At the lower end of an upright ball screw, a floating ball bearing sits in an aluminium end block. The block is open underneath, above an area where dust-free glass is handled. Please close it with a cap that catches grease and wear particles.

Take the block's lower face as the datum. The block is 22 thick and has a 32 bore right through. The bearing, 32 outside and 9 wide, lies flush with the upper face, so its underside is 13 inside the bore. Its outer ring must be free to slide a little as the screw grows warm, but must not wander more than 0.5 mm. The screw's end and a 19 circlip turn with the inner ring and reach 3.5 below the bearing; the inner ring is 20.4 outside.

The bore's axis is 30 from a steel plate. The block may be drilled and tapped. There is no load beyond the ring's own drift. Four a year.

Nothing here carries load, but the cap must shed no particles and may touch a bearing ring. Acetal, turned from rod, suits both, and at four a year needs no tooling.

A spigot of 31.8 enters the 32 bore and reaches 12.7 up. It stops 0.3 short of the outer ring, so the ring can float and no more. The spigot is hollow, with a blind 24 bore. Its rim can therefore touch only the outer ring, and the 19 circlip turns inside with 2.5 all round.

A flange of 52 diameter and 3 thick covers the joint and stays 4 clear of the steel plate. Two M3 screws on a 45 circle hold it, far enough out to leave 5 mm of metal between their threads and the bore. Below the flange, the closed body is 38 in diameter and ends 25 from the block; the screw heads just clear it.

CAD program (CadQuery, mm):

```python
"""Dust cap. Shuts the end block, and keeps the floating bearing's outer ring within 0.3 of its place.

Drawn upside down: z = 0 is the block's lower face and z points down, so the spigot lies at negative z.
The two screws lie on the y axis, which is square to the steel plate.
"""

import cadquery as cq

CLEAR = {2: 2.4, 3: 3.4, 4: 4.5, 5: 5.5, 6: 6.6, 8: 9, 10: 11, 12: 13.5}  # ISO 273 clearance holes
LEAD_IN = 0.5  # chamfer of seats, pilots and shaft ends
HEAD_DRIVE_TAIL = (15, 32, 9, 20.4, 14.3)
END_BLOCK_L = 22
DUST_CAP_D, DUST_CAP_L = 38, 25
DUST_CAP_FLANGE, DUST_CAP_SCREWS_PCD = (52, 3), 45

r, spigot, c, end = DUST_CAP_D / 2, HEAD_DRIVE_TAIL[1] / 2 - 0.1, LEAD_IN, HEAD_DRIVE_TAIL[2] + 0.3 - END_BLOCK_L
rim, t = DUST_CAP_FLANGE[0] / 2, DUST_CAP_FLANGE[1]
cap = (
    cq.Workplane("XZ")
    .polyline([(0, 0), (12, 0), (12, end), (spigot - c, end), (spigot, end + c), (spigot, 0), (rim, 0), (rim, t), (r, t), (r, DUST_CAP_L - 2), (r - 2, DUST_CAP_L), (0, DUST_CAP_L)])
    .close()
    .revolve(360, (0, 0, 0), (0, 1, 0))
    .copyWorkplane(cq.Workplane("XY", origin=(0, 0, t)))
    .polarArray(DUST_CAP_SCREWS_PCD / 2, 90, 360, 2)
    .hole(CLEAR[3], t)
)

result = cap
```
